We need 90 blocks a year that end the downward travel of a small lift softly and hold the sensor that reports it down. Measure from deck level on the column's left face, 7.5 mm behind the column's front edge (X right, Y back, Z up): the column has an M3 thread at Y -3.5, Z 22.5 and a 3.02 mm pin hole, 3.5 deep, at Z 13. A moving bar between X -12.1 and -6.1, from Y -17.5 to 15.5, must land at Z 29.5 on a rubber buffer, 6 mm across and 2.5 high, with up to 34 N; a guide block passes at X -5.5 and beyond, from Y -17.5 to -9.7; a pinion ends at Y 1.5; and a 4 mm magnet comes down to X -10.5, Z 18.5 when the lift is parked and Z 17.5 when the bar is on the buffer, with its face at Y -16.5, to be read by a sleeved Hall sensor of 4 × 12 mm whose lead leaves to the rear.

A buffer on the bar's path can't sit on the column itself, so the block is L-shaped in plan. Its foot, 15 × 7 mm, lies on the column. Its nose, 9 mm wide and 15 mm long, reaches forward under the bar and passes 0.5 mm beside the guide block.

The landing force of 34 N acts 10.5 mm from the column. The M3 screw sits 12.5 mm above the block's lower edge and holds that with 34 × 10.5 / 12.5 = 29 N. A 3 mm pin below it stops the block from turning.

The block ends at Z 28.5. The buffer lies 1.5 mm deep in a pocket, so 1 mm stands out and the bar never meets metal.

The sensor slides in from the rear, against a 1 mm wall with a 3 mm window toward the magnet. Its bore passes about 2 mm below the screw hole. The block is milled from 6061-T6 and anodised black.

CAD program (OpenSCAD, mm):

```openscad
/* Stop block, drawn from the brief's datum. Only COLUMN_AT, SEAT_Y1 and BAR_AT count from the lift's own origin, also at deck level. */

$fn = 96;
eps = 0.01;

CLEARANCE_M3 = 3.4;  // ISO 273, medium
LEAD_IN = 0.3;
PRESS = 0.02;  // the hole for the m6 pin is reamed so much under size
GLUE_GAP = 0.1;
DRILL_POINT = 118;
COLUMN_AT = [8, 37, 0];
KEY_D = 3;
KEY_L = 8;
KEY_PROUD = 3;
BLOCK_H = 10;
OVERTRAVEL = 1;
BUFFER_D = 6;
BUFFER_H = 2.5;
BUFFER_ROOM = 1;
SEAT_Y1 = COLUMN_AT.y - BLOCK_H;
BAR_AT = [-4.1, SEAT_Y1, 33.5];
BAR_W = 6;
STOP_W = 15;
STOP_T = 7;
NOSE_W = 9;
NOSE_L = 15;
STOP_Z0 = 10;
STOP_Z1 = BAR_AT.z - BAR_W / 2 - OVERTRAVEL - BUFFER_ROOM;
NOSE_X = NOSE_W / 2 - STOP_W;
STOP_PIN_Z = 13;
STOP_BOLT_Z = 22.5;
BUFFER_Y = -10.5;
HOME_D = 4;
HOME_Z = 16.5;
HOME_WINDOW_D = 3;
HOME_WALL = 1;

// The holes run from the origin down.

module through_hole(d, depth) {
    translate([0, 0, -depth - eps])
        cylinder(d = d, h = depth + 2 * eps);
}

// sink: diameter of a 90 degree countersink
module flat_hole(d, depth, sink = 0) {
    r = d / 2;
    mouth = max(d, sink) / 2;
    rotate_extrude()
        polygon(concat(
            [[0, -depth], [r, -depth]],
            mouth > r ? [[r, r - mouth]] : [],
            [[mouth, 0], [mouth, eps], [0, eps]]
        ));
}

module reamed_hole(d, depth) {
    r = d / 2;
    drill_r = round((d - 0.2) * 10) / 20;
    drill_depth = depth + 0.6;
    rotate_extrude()
        polygon([
            [0, eps],
            [r + LEAD_IN, eps],
            [r + LEAD_IN, 0],
            [r, -LEAD_IN],
            [r, -depth],
            [drill_r, -depth],
            [drill_r, -drill_depth],
            [0, -drill_depth - drill_r / tan(DRILL_POINT / 2)]
        ]);
}

difference() {
    // the foot lies on the column, and the nose passes beside the guide block
    translate([-STOP_W, 0, STOP_Z0])
        linear_extrude(STOP_Z1 - STOP_Z0)
            union() {
                translate([0, -STOP_T]) square([STOP_W, STOP_T]);
                translate([0, -NOSE_L]) square([NOSE_W, NOSE_L]);
            }

    // screw
    translate([0, -STOP_T / 2, STOP_BOLT_Z])
        rotate([0, 90, 0])
            through_hole(CLEARANCE_M3, STOP_W);

    // pin
    translate([0, -STOP_T / 2, STOP_PIN_Z])
        rotate([0, 90, 0])
            reamed_hole(KEY_D - PRESS, KEY_L - KEY_PROUD);

    // home switch and its window
    translate([NOSE_X, 0, HOME_Z])
        rotate([-90, 0, 0]) {
            flat_hole(HOME_D + GLUE_GAP, NOSE_L - HOME_WALL, sink = HOME_D + GLUE_GAP + 2 * LEAD_IN);
            through_hole(HOME_WINDOW_D, NOSE_L);
        }

    // buffer seat
    translate([NOSE_X, BUFFER_Y, STOP_Z1])
        flat_hole(BUFFER_D + 0.2, BUFFER_H - BUFFER_ROOM);
}
```
